This part carries a ceiling-hung rotator for projectors and joins it to the building. Angles are about the turning axis, seen from above.

- Ceiling: three M8 bolts on a 360 mm circle at 90, 210 and 330 degrees, with at least 15 degrees for squaring up.
- Chassis, below: four M5 screws, 40 mm either way along the 210-degree line and 91 mm either side of it.
- Cover flanges, below: six M4 screws. At 90 and 330 degrees they lie 139 mm out and 50 mm to each side; at 210 degrees, 160 mm out and 37.5 mm to each side.
- Cover walls rise beside it at 30, 150 and 270 degrees, their inner faces 130.5 mm from the axis.
- A central cable grommet for a 40 mm hole in 3 mm sheet. Its upper lip, 44 mm across and 2 mm thick, may not stand above the ceiling face.
- Load: 1,200 N, up to 50 mm off the axis.
- Dry rooms; 300 a year.

Three ceiling points and three walls suggest a triangle. Its sides stand 130 mm from the axis, just inside the walls, and its tips are cut at 200 mm with 25 mm corners. It is cut by laser from 5 mm S235, then tapped and powder coated.

The thickness does two jobs. It gives the M5 screws one diameter of thread. It also leaves the grommet its 3 mm web under a milled counterbore, 45 mm wide and 2 mm deep, that sinks the lip.

The bolt at 210 degrees is worst. With the load 50 mm toward it, it takes 400 + 222 = 622 N, 140 mm from the line through the nearest chassis screws. The section there is 244 mm wide net of holes, so the stress is 622 × 140 / 1,017 = 86 MPa, well below S235's yield.

The slots are 9 mm wide and sweep 21 degrees. About 8.6 mm of metal remains beside their ends.

The model, in build123d:

```python
"""Top plate."""

import math
from build123d import *

PLATE_T = 5
PLATE_SIDE, PLATE_TIP, PLATE_CORNER = 130, 200, 25  # from the axis to the sides and to the ears' tips; radius
SLOT_R, SLOT_W, SLOT_SWEEP = 180, 9, 21
CABLE_HOLE = 40
LIP_SEAT_D, LIP_SEAT_L = 45, 2  # a counterbore takes the grommet's upper lip, flush with the ceiling face
WALL, MOTOR_WALL = 132, 153
MOTOR_AZIMUTH = 210
WALLS = {270: WALL, 330: WALL, 30: WALL, 90: WALL, 150: WALL, MOTOR_AZIMUTH: MOTOR_WALL}  # azimuth: axis to outer face
EARS = {330: 100, 90: 100, MOTOR_AZIMUTH: 75}  # azimuth: distance between the two flange screws
FLANGE_SCREW_OUT = 7
FOOT_SCREW = (40, 91)


def polar(radius, azimuth):
    return radius * math.cos(math.radians(azimuth)), radius * math.sin(math.radians(azimuth))


def on_wall(azimuth, out, along):
    """The point that lies 'out' from the axis toward a wall, and 'along' that wall anticlockwise."""
    (x, y), (dx, dy) = polar(out, azimuth), polar(along, azimuth + 90)
    return x + dx, y + dy


def mitre(out, neighbour):
    """How far a line 'out' from the axis runs until it meets the next one, turned by 60 degrees."""
    return (neighbour - out / 2) / math.sin(math.radians(60))


FLANGE_SCREWS = [on_wall(a, WALLS[a] + FLANGE_SCREW_OUT, side * span / 2) for a, span in EARS.items() for side in (-1, 1)]
FOOT_SCREWS = [(sx * FOOT_SCREW[0], sy * FOOT_SCREW[1]) for sx in (-1, 1) for sy in (-1, 1)]
PLATE_FOOT_SCREWS = [on_wall(MOTOR_AZIMUTH, *at) for at in FOOT_SCREWS]

with BuildPart() as plate:
    with BuildSketch() as outline:
        Polygon(*[on_wall(a, PLATE_TIP, side * mitre(PLATE_TIP, PLATE_SIDE)) for a in sorted(EARS) for side in (-1, 1)], align=None)
        fillet(outline.vertices(), PLATE_CORNER)
        for azimuth in EARS:
            with BuildLine(mode=Mode.PRIVATE) as middle:
                CenterArc((0, 0), SLOT_R, azimuth - SLOT_SWEEP / 2, SLOT_SWEEP)
            SlotArc(middle.edge(), SLOT_W, mode=Mode.SUBTRACT)
    extrude(amount=PLATE_T)
    with Locations((0, 0, PLATE_T)):
        CounterBoreHole(CABLE_HOLE / 2, LIP_SEAT_D / 2, LIP_SEAT_L)
    with Locations(*FLANGE_SCREWS):
        Hole(4 / 2)  # M4
    with Locations(*PLATE_FOOT_SCREWS):
        Hole(5 / 2)  # M5

result = plate.part
```
